A plastic cable box on an outdoor fire monitor needs a seal under its lid to reach IP55; we need 100 a year. The box's rim is 72 × 124 mm outside with 4 mm corner radii, and 3 mm wide. In each corner a 10 mm post joins the rim, its centre on a rectangle of 60 × 112 mm. The lid carries a 5.6 mm round stop over each post, which holds it 2 mm off the rim, and a tongue that reaches down inside the wall. Repair crews open the lid now and then and should be able to use the seal again.

With stops that fix the gap at 2 mm, only the thickness decides how hard the seal is squeezed. I take 3 mm closed-cell EPDM foam, which gives up a third of its height. That takes up the unevenness of a plastic rim without bending the lid, and closed cells don't soak up rain.

The ring covers the whole 3 mm rim and widens over the four posts. There it has 6 mm holes, which pass the 5.6 mm stops and leave 2 mm of foam round them, so water can't follow the screws inside. The inner edge follows the wall and leaves the tongue free. The seal is one closed piece without a joint, cut flat from sheet by laser, so a spare is easy to cut.

The model, in FreeCAD:

```python
"""Junction gasket."""

import math

import FreeCAD as App
import Part
from FreeCAD import Vector

BOX_WALL = 3
GASKET_T = 3
JUNCTION_W = 72
JUNCTION_H = 124
JUNCTION_SCREWS = (60, 112)


def grid(size, at=(0, 0)):
    return [(at[0] + i * size[0] / 2, at[1] + j * size[1] / 2) for i, j in ((1, 1), (-1, 1), (-1, -1), (1, -1))]


def junction_room():
    half_w = JUNCTION_W / 2 - BOX_WALL
    half_h = JUNCTION_H / 2 - BOX_WALL
    radius = 5
    # Each corner is an arc around its screw, bulging into the room
    arcs = []
    for x, y in grid(JUNCTION_SCREWS):
        i, j = math.copysign(1, x), math.copysign(1, y)
        dx = math.sqrt(radius**2 - (half_h - abs(y)) ** 2)
        dy = math.sqrt(radius**2 - (half_w - abs(x)) ** 2)
        d = radius * math.sqrt(0.5)
        side = Vector(i * half_w, y - j * dy, 0)
        middle = Vector(x - i * d, y - j * d, 0)
        end = Vector(x - i * dx, j * half_h, 0)
        arcs.append((side, middle, end) if i * j > 0 else (end, middle, side))
    edges = []
    for n, (start, middle, end) in enumerate(arcs):
        edges.append(Part.Arc(start, middle, end).toShape())
        edges.append(Part.makeLine(end, arcs[(n + 1) % 4][0]))
    return Part.Face(Part.Wire(edges))


def junction_gasket():
    plate = Part.makeBox(JUNCTION_W, JUNCTION_H, GASKET_T, Vector(-JUNCTION_W / 2, -JUNCTION_H / 2, 0))
    corners = [e for e in plate.Edges if e.BoundBox.ZLength > GASKET_T / 2]
    plate = plate.makeFillet(4, corners)
    plate = plate.cut(junction_room().extrude(Vector(0, 0, GASKET_T)))
    for x, y in grid(JUNCTION_SCREWS):
        plate = plate.cut(Part.makeCylinder(3, GASKET_T, Vector(x, y, 0)))
    return plate


result = junction_gasket()
Part.show(result)
```
